Hot gas from an arc chute must leave upward while the chute's contents stay down. The lid that does this comes off for every contact inspection. Datum: x from the pole's middle, y from the chamber's front wall, z from the flat rear seat.

The rear seat runs from y 84 to 107. The front seat, y -12.5 to 0, lies 0.73 lower at y 0 and falls another 0.5° toward the front. M4 threaded inserts stand at x ±20, y -6 and 95, their tops at z -1. The chute's mouth is 65.4 x 77.6, from y 3.2 to 80.8; a steel filter in it has its top at z -12.5 and has to be held down.

When the body moves, a fixed barrier passes over the lid with an opening 79 wide and 9 high. Until tests say otherwise, take 2 bar of gas on the mouth, about 1 kN. Quantity: 9,000 a year.

The lid is a vented plate with a spigot, compression-moulded in BMC because the gas is hot and may still conduct.

The plate is 76 wide and 8 thick, inside the barrier's 79 x 9. Four M4 screws take 250 N each at 1 kN. Their heads sink into counterbores, so nothing stands above the plate. Under the front edge a thin pad, cut to the 0.5° slope, fills the gap to the lower seat; without it the front screws would bend the plate.

The spigot, 65 x 77.2, reaches down 12.5 and presses the filter on its rim. Its inside is hollowed to 57 wide, so its side walls act as two ribs 4 thick. With them the slotted middle section sees about 20 MPa at 1 kN. Sixteen slots of 23 x 4.5, in two rows, open about 1,500 mm² at their narrow end. The strip between the rows stays solid.

The model, in CadQuery:

```python
"""Chute lid. Two screws at each end hold it against the arc's pressure.

x and z are the brief's, but y is 126 more: the chamber's front wall is at y 126.
The heights among the constants have the rear seat at 380; the lid is built with it at z 0.
"""

from math import radians, tan
import cadquery as cq


def span(middle, size):
    return (middle - size / 2, middle + size / 2)


def wide(size):
    return span(0, size)


def both(x):
    return (-x, x)


def grown(ends, by):
    return (ends[0] - by, ends[1] + by)


def grid(us, vs):
    return [(u, v) for u in us for v in vs]


DRAFT = 0.5
CASE_Z = (24, 380)
CASE_FRONT = 122
CASE_SPLIT = 210
CASE_REAR = 233
CASE_WALL = 4
LEDGE_Y = 113.5
CHUTE_Y = (127, 209)
CHUTE_Z = (281, 380)
SPLITTER_Z = (292, 358)
CHUTE_SCREWS, CHUTE_MOUTH, BAFFLE_T, FILTER_T, CHUTE_LID_T, CHUTE_SCREW_SEAT = grid(wide(40), (120, 221)), 65, 8, 1.5, 8, 4.8
CHUTE_LID_W = 76


def rounded(w, h, r):
    return cq.Sketch().rect(w, h).vertices().fillet(r)


def oblong(u, v, r, z=0):
    """A rounded rectangle between the given ends, ready to extrude from height z."""
    middle = (sum(u) / 2, sum(v) / 2, z)
    return cq.Workplane("XY", origin=middle).placeSketch(rounded(u[1] - u[0], v[1] - v[0], r))


def discs(places, d, z=0):
    return cq.Workplane("XY", origin=(0, 0, z)).pushPoints(places).circle(d / 2)


def case_top(y):
    """The height of the front case's drafted top."""
    return CASE_Z[1] - (CASE_SPLIT - y) * tan(radians(DRAFT))


y, deep = grown(CHUTE_Y, -2.4), SPLITTER_Z[1] + BAFFLE_T + FILTER_T - CHUTE_Z[1]
front, foot = LEDGE_Y + 0.5, CASE_FRONT + CASE_WALL

# The front pad rests on the case's drafted top
below_pad = (
    cq.Workplane("YZ")
    .polyline([
        (front, case_top(front) - CHUTE_Z[1]),
        (foot + 1, case_top(foot + 1) - CHUTE_Z[1]),
        (foot + 1, -3),
        (front, -3),
    ])
    .close()
    .extrude(40, both=True)
)
pad = oblong(wide(60), (front + 0.5, foot), 1).extrude(-2, taper=1).cut(below_pad)

# Lid plate and the hollow mouth under it
lid = (
    pad
    .union(oblong(wide(CHUTE_LID_W), (front, CASE_REAR - 2), 3).extrude(CHUTE_LID_T, taper=1))
    .union(oblong(wide(CHUTE_MOUTH), y, 2).extrude(deep, taper=1))
    .cut(oblong(wide(57), grown(y, -3.3), 1, deep).extrude(-deep, taper=1))
)

# Vent slots
slots = (
    cq.Workplane("XY", origin=(0, 0, CHUTE_LID_T))
    .pushPoints(grid(both(15), [y[0] + 10.5 + 8 * k for k in range(8)]))
    .placeSketch(rounded(23, 4.5, 1.5))
    .extrude(-CHUTE_LID_T, taper=1)
)

# Screw seats and holes
result = (
    lid
    .cut(slots)
    .cut(discs(CHUTE_SCREWS, 8.8, CHUTE_LID_T).extrude(CHUTE_SCREW_SEAT - CHUTE_LID_T, taper=1))
    .cut(discs(CHUTE_SCREWS, 4.5).extrude(CHUTE_SCREW_SEAT, taper=-1))
    .cut(discs(CHUTE_SCREWS, 4.5).extrude(-2, taper=-1))
)
```
